The first gear of a servo's train sits on the motor shaft. Measure heights from the motor's front face.

The shaft is 2 mm in diameter and ends at 4.1 mm. Its last 2.2 mm carry a knurl, 2.05 mm over the crests. A 5 mm boss round the shaft stands 1 mm high. The mating wheel is hard-anodised aluminium with 46 teeth, module 0.3, 20 degrees, shifted by -0.4 module. It lies from 2.9 to 3.9 mm, with its axis 8.7 mm from the shaft. A fixed hood leaves a room 4.96 mm in diameter, closed at 4.3 mm.

The motor gives 8.5 mN m stalled and 16,000 rpm free, and reverses often. Expect grease and up to 60 °C. 50,000 are needed each year.

Centres of 8.7 mm at module 0.3 leave 12 teeth for this gear. Unshifted, they would be undercut, so I shift them out by 0.4 module, which matches the wheel. The tips come to 4.44 mm and clear the hood.

The tooth force is only 0.0085 / 0.0018 = 4.7 N, so strength does not call for steel. Brass lets the shaft's knurl bite into the bore, and C360 turns and hobs cleanly from bar.

The bore is reamed to 2.00 mm, 0.05 mm under the knurl, and 0.54 mm of metal is left below the tooth roots. The wheel needs 1 mm of tooth, but I make the pinion 2.2 mm long to use the whole knurl for grip. That also leaves room for axial error. The end that goes on first has a 90 degree lead-in, 0.15 mm a side.

The part in build123d (millimetres):

```python
"""Motor pinion, drawn upside down.

z = 0 is the end flush with the shaft's tip, 4.1 mm from the motor's front face; the lead-in, on top here, faces the motor.
"""

from math import acos, cos, pi, radians, sin, tan
from typing import NamedTuple
from build123d import *

class Gear(NamedTuple):
    module: float
    teeth: int
    shift: float
    backlash: float
    z: float  # underside of the teeth above the underside of the servo's case; it does not shape this part
    face: float

    @property
    def pitch_d(self):
        return self.module * self.teeth

    @property
    def tip_d(self):
        return self.module * (self.teeth + 2 + 2 * self.shift)

    @property
    def root_d(self):
        return self.module * (self.teeth - 2.5 + 2 * self.shift)

    @property
    def top(self):
        return self.z + self.face


PRESSURE_ANGLE, SHIFT = 20, 0.4
PINION_LASH = 0.01
FINE = 0.3
MOTOR_PINION = Gear(FINE, 12, SHIFT, PINION_LASH, 23.5, 2.2)
LEAD = 0.15
MOTOR_SHAFT_D = 2


def polar(radius, angle):
    return radius * cos(angle), radius * sin(angle)


def gear_outline(gear):
    """Involute teeth, the first on +x."""
    alpha = radians(PRESSURE_ANGLE)
    base, root, tip = gear.pitch_d / 2 * cos(alpha), gear.root_d / 2, gear.tip_d / 2
    foot = max(base, root)
    thickness = gear.module * (pi / 2 + 2 * gear.shift * tan(alpha)) - gear.backlash

    def half(radius):
        roll = acos(base / radius)
        return thickness / gear.pitch_d + tan(alpha) - alpha - tan(roll) + roll

    with BuildSketch() as tooth:
        with BuildLine():
            for side in (-1, 1):
                ThreePointArc(*[polar(r, side * half(r)) for r in (foot, (foot + tip) / 2, tip)])
                Line(*[polar(r, side * half(foot)) for r in (root - gear.module, foot)])
            ThreePointArc(*[polar(tip, side * half(tip)) for side in (-1, 0, 1)])
            Line(*[polar(root - gear.module, side * half(foot)) for side in (-1, 1)])
        make_face()
    with BuildSketch() as outline:
        Circle(root)
        with PolarLocations(0, gear.teeth):
            add(tooth.sketch)
    return outline.sketch


gear = MOTOR_PINION
bore = MOTOR_SHAFT_D

with BuildPart() as disc:
    extrude(gear_outline(gear), amount=gear.face)
    with Locations((0, 0, gear.face)):
        CounterSinkHole(bore / 2, bore / 2 + LEAD, counter_sink_angle=90)

result = disc.part
```
